This is the front half of a pool robot's top: it carries the control panel and lets the pump jet out upward, 15 m³/h, with no way in for a finger. Sun, chlorinated water.

Measure x from the middle, y rearward, z up, in the robot's frame; the shell's flat top is z 192.6.

- Shell: outline 280.6 wide, front at y 75, corners 30; 3.5 mm screws from below at (±119, 106) and (±128, 178).
- Pump funnel: 59 bore, 63.4 outside, centre y 185.5, ends at z 212.5 and may sit 1 mm off centre.
- Panel: 190 × 44 with round ends, centre y 123, top z 219.4; its ears' top faces at (±102, 123), z 200, take 2.9 mm screws.
- Lid behind: joint from y 220.2 at z 217 to y 228 at z 192.6. Its arms, 17 wide at x ±116, turn on 5 mm pins at y 201.5, z 208. You hold the pins down; the arms stop on your edge at 100°.
- Cap tether, 3.4 × 1.1, leaves under the front edge at x 71.

Yearly need: 30,000.

Outlet first. Nine slots 3.8 mm wide at 5.8 mm pitch keep a finger out and leave about 1,700 mm² open, so 15 m³/h leaves at 2.4 m/s. The 2 mm bars between them are thin, so ribs 4 mm deep under them stiffen them, straighten the jet and lengthen the way in.

A socket of 65.6 mm round the funnel gives it about 1 mm of play all round. The ceiling stands 2 mm above the funnel's end, which leaves room for a soft ring there.

The part is injection moulded in ASA, which stands the sun. The cavity forms the top grooves and the grille, the core the bosses and the panel's opening. The skin is 2.5 mm at the rim and 3.8 on the raised field, less 0.9 in the grooves.

Screw bosses hang from the ceiling to the shell's top and to the panel's ears. Ribs beside each hinge hold its pins down, and gussets back the edge where the open lid stops. A lip reaches 2 mm under the lid and closes the joint from inside, except at the hinge arms.

The part in FreeCAD (millimetres):

```python
"""Deck."""

import FreeCAD as App
import Part
from FreeCAD import Vector
from math import acos, atan2, cos, degrees, hypot, radians, sin, tan

WALL = 3
DRAFT = 1
FINE_DRAFT = 0.6
COVE = 1.5
SIDES = (1, -1)
UP = Vector(0, 0, 1)
DOWN = Vector(0, 0, -1)
OUT = Vector(1, 0, 0)


def lean(length, angle=FINE_DRAFT):
    return length * tan(radians(angle))


def polar(centre, radius, angle, z):
    return Vector(centre[0] + radius * cos(radians(angle)), centre[1] + radius * sin(radians(angle)), z)


def both(places):
    """Each place, and its twin on the other side of the robot."""
    return [(side * x, *rest) for x, *rest in places for side in (SIDES if x else (1,))]


DOME = [(1, 149.8, 66, 409.2, 38, 14, 370.5), (0.5, 146.6, 70.4, 405, 34, 14, 369.8), (0, 140.3, 75, 397.5, 30, 14, 369.5)]  # outlines up the shell's side, the last that of its flat top, on which the deck stands: share of the slope at the foot, half width, front, rear, front and rear corner radii, start of the rear facet
SEAM_Z = 192.6
DECK_SCREWS = both([(119, 106), (128, 178)])
RIM_Z, TOP_Z, CEILING_Z = 217, 218.3, 214.5
CROWN = (131, 84, 390, 24, 15, 369)
PLATEAU_INSET, PLATEAU_BEVEL = 7.5, 2.5
SEAM_TOP_Y, SEAM_BOTTOM_Y, SEAM_GAP = 220.2, 228, 0.7
SEAM_LIP = 2.4  # the deck's lip reaches that far past the middle of the joint, and so 2 mm under the lid
OUTLET_Y, OUTLET_D, OUTLET_SLOTS, OUTLET_SLOT, OUTLET_BAR = 185.5, 59, 9, 3.8, 4
OUTLET_SOCKET = 65.6
DECK_GROOVES, DECK_PITCH, DECK_GROOVE, GROOVE_DEPTH = 11, 5.8, 3.2, 0.9
PANEL_Y = 123
PANEL = (190, 44)
PANEL_FOOT_Z = 197
PANEL_EAR_X = 102
CONTROL_X = 71
TETHER_WIDTH = 3.4
TETHER = 1.1
LID_AXIS = (201.5, 208)
HINGE_X = 116
HINGE_WIDTH = 17
HINGE_PIN = 5
PILOT = {2.9: 2.4, 3.5: 2.9, 4.2: 3.4}  # at the mouth of the cored hole


def pin(at, way, d, length, draft=FINE_DRAFT):
    """A boss or a cored hole, d across at its root and narrowing along its way."""
    at = Vector(*at)
    cone = Part.makeCone(d / 2, d / 2 - lean(length, draft), length, at, way)
    return cone.rotated(at, UP, 90)  # the cone's seam lies fore and aft, clear of the slots and the side walls


def boss(at, way, d, length):
    """A drafted boss, d across at its free end, with its root that far along the way."""
    return pin(Vector(*at) + way * length, way * -1, d + 2 * lean(length), length)


def mouth(at, way, d, lead_in):
    """The chamfer where a hole of diameter d begins."""
    return Part.makeCone(d / 2 + lead_in[0], d / 2 - lead_in[0], 2 * lead_in[1], Vector(*at), way)


def rectangle(centre, length, width):
    x, y, z = centre
    corners = [Vector(x + i * length / 2, y + j * width / 2, z) for i, j in ((-1, -1), (1, -1), (1, 1), (-1, 1))]
    return Part.makePolygon(corners + corners[:1])


def rib(at, size, height, way=UP, draft=FINE_DRAFT):
    """A drafted block, with that size at its root."""
    root = Vector(*at)
    tip = [side - 2 * lean(height, draft) for side in size]
    return tiers(rectangle(root, *size), rectangle(root + way * height, *tip))


def across(corners, x0, x1):
    """A side profile, drawn in y and z, carried from x0 to x1."""
    points = [Vector(x0, y, z) for y, z in corners]
    return Part.Face(Part.makePolygon(points + points[:1])).extrude(Vector(x1 - x0, 0, 0))


def plan(half, front, rear, r_front, r_rear, facet, z=0, inset=0):
    """A plan view with round corners; the rear corners are cut at 45 degrees from y = facet on."""
    x, y = half - r_rear, rear - r_rear
    right = [((half - r_front, front + r_front), r_front), ((x, facet), r_rear), ((x - y + facet, y), r_rear)]
    return wrap(right + [((-cx, cy), r) for (cx, cy), r in right[::-1]], z, inset)


def wrap(circles, z, inset=0):
    """The outline of a band laid round circles, listed anticlockwise."""
    circles = [(centre, r - inset) for centre, r in circles]
    normals = [degrees(atan2(q[1] - p[1], q[0] - p[0]) - acos((r - s) / hypot(q[0] - p[0], q[1] - p[1]))) for (p, r), (q, s) in zip(circles, circles[1:] + circles[:1])]
    edges = []
    for k, (centre, r) in enumerate(circles):
        start, end = normals[k - 1], normals[k]
        edges.append(Part.Arc(*(polar(centre, r, start + share * ((end - start) % 360), z) for share in (0, 0.5, 1))).toShape())
        edges.append(Part.LineSegment(polar(centre, r, end, z), polar(*circles[(k + 1) % len(circles)], end, z)).toShape())
    return Part.Wire(edges)


def stadium(size, y, z, inset=0):
    length, width = size
    return wrap([((side * (length - width) / 2, y), width / 2) for side in SIDES], z, inset)


def tiers(*outlines):
    """A solid with straight flanks from each outline to the next."""
    return Part.makeLoft(list(outlines), True, True)


def drafted(section, z0, z1, draft=FINE_DRAFT):
    """section(z, inset) gives an outline; the solid narrows from z0 to z1."""
    return tiers(section(z0, 0), section(z1, lean(abs(z1 - z0), draft)))


def twins(shapes):
    """Features of the right side, and their mirror images on the left."""
    return [*shapes, *(shape.mirror(Vector(0, 0, 0), OUT) for shape in shapes)]


def blunted(room, radius=COVE):
    """A cutter with its top face rounded off, so that it leaves a cove."""
    top = max(room.Faces, key=lambda face: face.CenterOfMass.z)
    return room.makeFillet(radius, top.Edges)


def crown(inset=0):
    """Deck and lid together; with an inset, the room inside them."""
    if inset:
        return blunted(tiers(plan(*DOME[-1][1:], z=SEAM_Z - 1, inset=inset - 0.4), plan(*CROWN, z=RIM_Z - inset * (RIM_Z - CEILING_Z) / WALL, inset=inset * 0.7)))
    skin = tiers(plan(*DOME[-1][1:], z=SEAM_Z), plan(*DOME[-1][1:], z=SEAM_Z + 1.5, inset=0.08), plan(*CROWN, z=RIM_Z - 0.8, inset=-0.3), plan(*CROWN, z=RIM_Z, inset=0.8))
    plateau = tiers(plan(*CROWN, z=RIM_Z, inset=PLATEAU_INSET), plan(*CROWN, z=TOP_Z, inset=PLATEAU_INSET + PLATEAU_BEVEL))
    return skin.fuse(plateau)


def seam_y(z):
    return SEAM_TOP_Y + (SEAM_BOTTOM_Y - SEAM_TOP_Y) * (RIM_Z - z) / (RIM_Z - SEAM_Z)


def past_seam():
    """All that lies behind the seam between deck and lid, its gap included."""
    return across([*((seam_y(z) - SEAM_GAP / 2, z) for z in (170, 230)), (475, 230), (475, 170)], -200, 200)


def panel_plan(z, inset=0):
    return stadium(PANEL, PANEL_Y, z, inset)


def groove(at, length, width):
    flank = GROOVE_DEPTH * 0.4
    return tiers(rectangle((*at, TOP_Z + 0.5), length, width), rectangle((*at, TOP_Z - GROOVE_DEPTH), length - 2 * flank, width - 2 * flank))


def outlet_slots():
    circle = boss((0, OUTLET_Y, CEILING_Z), UP, OUTLET_D, 6)
    return [rib((0, OUTLET_Y + (k - OUTLET_SLOTS // 2) * DECK_PITCH, CEILING_Z), (OUTLET_D + 2, OUTLET_SLOT), 6, draft=-FINE_DRAFT).common(circle) for k in range(OUTLET_SLOTS)]


def outlet_bars():
    """They deepen the grille's bars against a finger, and straighten the jet"""
    circle = pin((0, OUTLET_Y, CEILING_Z), DOWN, OUTLET_D - 5, OUTLET_BAR, DRAFT)
    return [rib((0, OUTLET_Y + (k - OUTLET_SLOTS / 2) * DECK_PITCH, CEILING_Z), (OUTLET_D, DECK_PITCH - OUTLET_SLOT), OUTLET_BAR, DOWN, 2).common(circle) for k in range(1, OUTLET_SLOTS)]


def hinge_ribs():
    """They hold the lid's pins down, and stiffen the edge against which its arms stop"""
    ceiling, first, last = CEILING_Z + 1, DECK_SCREWS[-1][1], seam_y(CEILING_Z) - SEAM_GAP
    depth, offset = ceiling - LID_AXIS[1] - HINGE_PIN / 2 - 0.1, HINGE_WIDTH / 2 + 1.9
    ribs = [rib((HINGE_X + way * offset, (first + last) / 2, ceiling), (2.4, last - first), depth, DOWN) for way in SIDES]
    room = crown(WALL / 2)
    gussets = [rib((HINGE_X + offset + 5, y, ceiling), (12.4, 2.4), 2 * depth, DOWN).common(room) for y in (last - 1.2, last - 5.8)]
    return twins(ribs + gussets)


def seam_lip():
    """Laps the lid from inside, all along the seam but at the hinges."""
    def strip(front, rear):
        return across([(seam_y(z) + y, z) for y, z in ((front, SEAM_Z), (rear, SEAM_Z), (rear, 230), (front, 230))], -200, 200)

    lip = crown(WALL + 0.2).common(strip(-3, SEAM_LIP)).fuse(crown(WALL - 1).common(strip(-3, -SEAM_GAP / 2)))
    return lip.cut([crown(WALL + 2.2), *twins([rib((HINGE_X, SEAM_TOP_Y, SEAM_Z), (HINGE_WIDTH + 1.4, 30), RIM_Z - SEAM_Z, draft=0)])])


def make_deck():
    deck = crown().cut([crown(WALL), past_seam()])
    ceiling = CEILING_Z + 1
    ears = both([(PANEL_EAR_X, PANEL_Y)])
    deck = deck.multiFuse([pin((0, OUTLET_Y, ceiling), DOWN, OUTLET_SOCKET + 4.8, 7)] + seam_lip().Solids
                          + [boss((x, y, SEAM_Z), UP, 6.8, ceiling - SEAM_Z) for x, y in DECK_SCREWS]
                          + [boss((x, y, PANEL_FOOT_Z + WALL), UP, 6, ceiling - PANEL_FOOT_Z - WALL) for x, y in ears]
                          + hinge_ribs())
    width = 2 * (CROWN[0] - PLATEAU_INSET - PLATEAU_BEVEL) - 1
    deck = deck.cut([groove((0, OUTLET_Y + (k - DECK_GROOVES // 2) * DECK_PITCH), width, DECK_GROOVE) for k in range(DECK_GROOVES)])
    cuts = outlet_slots() + [drafted(lambda z, inset: panel_plan(z, inset - 0.4), CEILING_Z - 1, TOP_Z + 1)]
    cuts += [boss((0, OUTLET_Y, CEILING_Z), DOWN, OUTLET_SOCKET, 8), mouth((0, OUTLET_Y, ceiling - 7), UP, OUTLET_SOCKET, (1.4, 2))]
    cuts += [pin((x, y, SEAM_Z), UP, PILOT[3.5], CEILING_Z - SEAM_Z) for x, y in DECK_SCREWS]
    cuts += [pin((x, y, PANEL_FOOT_Z), UP, PILOT[2.9], CEILING_Z - PANEL_FOOT_Z) for x, y in ears]
    cuts.append(rib((CONTROL_X, DOME[-1][2] + 2, SEAM_Z - 1), (TETHER_WIDTH + 0.6, 10), TETHER + 1.3, draft=3))  # the tether passes under the edge
    deck = deck.cut(cuts)
    return deck.multiFuse(outlet_bars()).removeSplitter()


result = make_deck()
Part.show(result)
```
